One boxed frame carries one end of a heavy tilting table. This is the front part of its inner wall, 880 mm from the machine's middle. Points are (back from the tilt axis, up from the floor); the axis is at (0, 2,180).

- The foot plate's top is at 290, starting 855 back. A rear wall and cross-plate join at 1,580.
- Above lies a 45° bearing pad, its underside 220 mm from the axis, up to (408, 2,277). A cover strip then falls to (1,580, 1,628).
- A matching wall stands 200 mm outboard.
- At 135° tilt the table, 1,200 mm in radius, stands square to the pad's slope; its rim's back is 170 mm from the axis, down and forward. Keep 25 mm.
- Switch bracket: M8 at (628, 1,351) and (697, 1,408). Cable clips: M5 at (950, 1,310) and (1,300, 1,310).
- Axis load per frame: 213 kN forward with 98 down, or 629 forward with 234 up.
- Six a year.

The plate has to reach from its foot forward to the pivot and still let the table swing past. I cut it by laser from 12 mm S355 and tap the switch and clip holes.

The front edge leans forward 28° from the toe. Left straight, it would meet the table's rim. A notch therefore runs under the pad, 145 mm from the axis where the rim's back comes to 170 mm. It ends 894 mm from the axis, measured square to the pad, outside the rim.

At the notch's end about 670 mm remains, up to the sloping top. With the table upright, the axis load bends that section by 98 × 0.692 + 213 × 0.442 = 162 kNm. Two 12 mm walls have a modulus of 2 × 12 × 670² / 6 = 1.80 × 10⁶ mm³, so bending puts 90 MPa in them before the cover strips help. The pull along the sloping top, 213 × cos 29° − 98 × sin 29° = 139 kN over 2 × 12 × 670 = 16,080 mm², adds 9.

The other axis load is the worse one. It bends the section less, by 629 × 0.442 − 234 × 0.692 = 116 kNm or 65 MPa, but pulls it with 629 × cos 29° + 234 × sin 29° = 664 kN, which adds 41. That makes 106 MPa, under a third of the steel's yield of 355.

CAD program (FreeCAD, mm):

```python
"""Near inner skin."""

import math
import FreeCAD as App
import Part
from FreeCAD import Vector


def sin(degrees):
    return math.sin(math.radians(degrees))


def cos(degrees):
    return math.cos(math.radians(degrees))


def tan(degrees):
    return math.tan(math.radians(degrees))


def polar(radius, angle, centre=(0, 0)):
    return centre[0] + radius * cos(angle), centre[1] + radius * sin(angle)


PIVOT_Z = 2180  # the tilt axis runs along x, over y = 0
FACE = 330  # tilt axis to the table's face
TABLE_R, TABLE_DEPTH = 1200, 160
TILT_DRAWN, TILT_MAX = 90, 135
BEAM = 270
FOOT_T = 20
FLOOR_Z = BEAM + FOOT_T
SKIN = 12
INNER_X = 880
STRIP_T = 12
TOE_Y, RAKE = 870, 28  # the front edge leans forward from its toe
SHOULDER_Z = 1640
SLOPE = 29
PAD_S1 = 370
PAD_T1 = 220
FINGER_GAP = 25  # ISO 13854: the table keeps so far from the frame at full tilt
RELIEF_S, RELIEF_R = TABLE_DEPTH - FACE + FINGER_GAP, TABLE_R + FINGER_GAP
RELIEF_ANGLE = 33


def on_pad(s, t):
    return (s + t) * cos(45), PIVOT_Z + (s - t) * cos(45)


def relief_t(x):
    """Where the relief ends, just outside the table's rim."""
    return (RELIEF_R - x * cos(RELIEF_ANGLE)) / sin(RELIEF_ANGLE)


TOE_S, TOE_T = (TOE_Y + FLOOR_Z - PIVOT_Z) * cos(45), (TOE_Y - FLOOR_Z + PIVOT_Z) * cos(45)


def edge_s(t):
    """The raked front edge."""
    return TOE_S + (TOE_T - t) * tan(45 - RAKE)


PEAK = on_pad(PAD_S1, PAD_T1)
KNEE_Y = PEAK[0] + (PEAK[1] - SHOULDER_Z) / tan(SLOPE)
SEAM_Y = KNEE_Y - STRIP_T * tan(SLOPE / 2)  # each skin is two plates, as one is wider than the laser's table
SKIN_TOP_Z = SHOULDER_Z - STRIP_T
CLIP_Z, FRONT_CLIP_YS = 1310, (1300, 950)  # the screws of the clips that hold the switches' leads on the inner skins
CAM_RS = (1000, 1050)
CAM_SWEEP = (5.4, 14.5)
SWITCH_SLOTS = [(-45, -14), (45, -14)]
CAM_R = sum(CAM_RS) / 2
DOWN_SWITCH_AT = polar(CAM_R, TILT_MAX - TILT_DRAWN - 90 - CAM_SWEEP[0], (0, PIVOT_Z))


def outline(*points):
    """A flat face with these corners."""
    corners = [Vector(x, y, 0) for x, y in points]
    return Part.Face(Part.makePolygon(corners + corners[:1]))


def holes(points, diameter):
    return [Part.makeCylinder(diameter / 2, SKIN + 2, Vector(x, y, -1)) for x, y in points]


def front_skin(step_t, *drilling):
    """The front part of a side frame's skin, with the relief's step at step_t, and (points, diameter) holes."""
    skin = outline((TOE_Y, FLOOR_Z), (SEAM_Y, FLOOR_Z), (SEAM_Y, SKIN_TOP_Z), on_pad(PAD_S1 - STRIP_T / cos(45 - SLOPE), PAD_T1),
                   on_pad(RELIEF_S, PAD_T1), on_pad(RELIEF_S, step_t), on_pad(edge_s(step_t), step_t)).extrude(Vector(0, 0, SKIN))
    for points, diameter in drilling:
        skin = skin.cut(holes(points, diameter))
    return skin


def switch_place(spot):
    """On an inner skin, with y toward the tilt axis and x along the cam's path."""
    angle = math.degrees(math.atan2(spot[1] - PIVOT_Z, spot[0]))
    return App.Placement(Vector(*spot, 0), App.Rotation(Vector(0, 0, 1), angle + 90))


FRONT_CLIPS = [(y, CLIP_Z) for y in FRONT_CLIP_YS]
SWITCH_PLATE = switch_place(DOWN_SWITCH_AT)
NEAR_SWITCH_HOLES = [tuple(SWITCH_PLATE.multVec(Vector(x, y, 0)))[:2] for x, y in SWITCH_SLOTS]

result = front_skin(relief_t(INNER_X), (NEAR_SWITCH_HOLES, 8), (FRONT_CLIPS, 5))
Part.show(result)
```
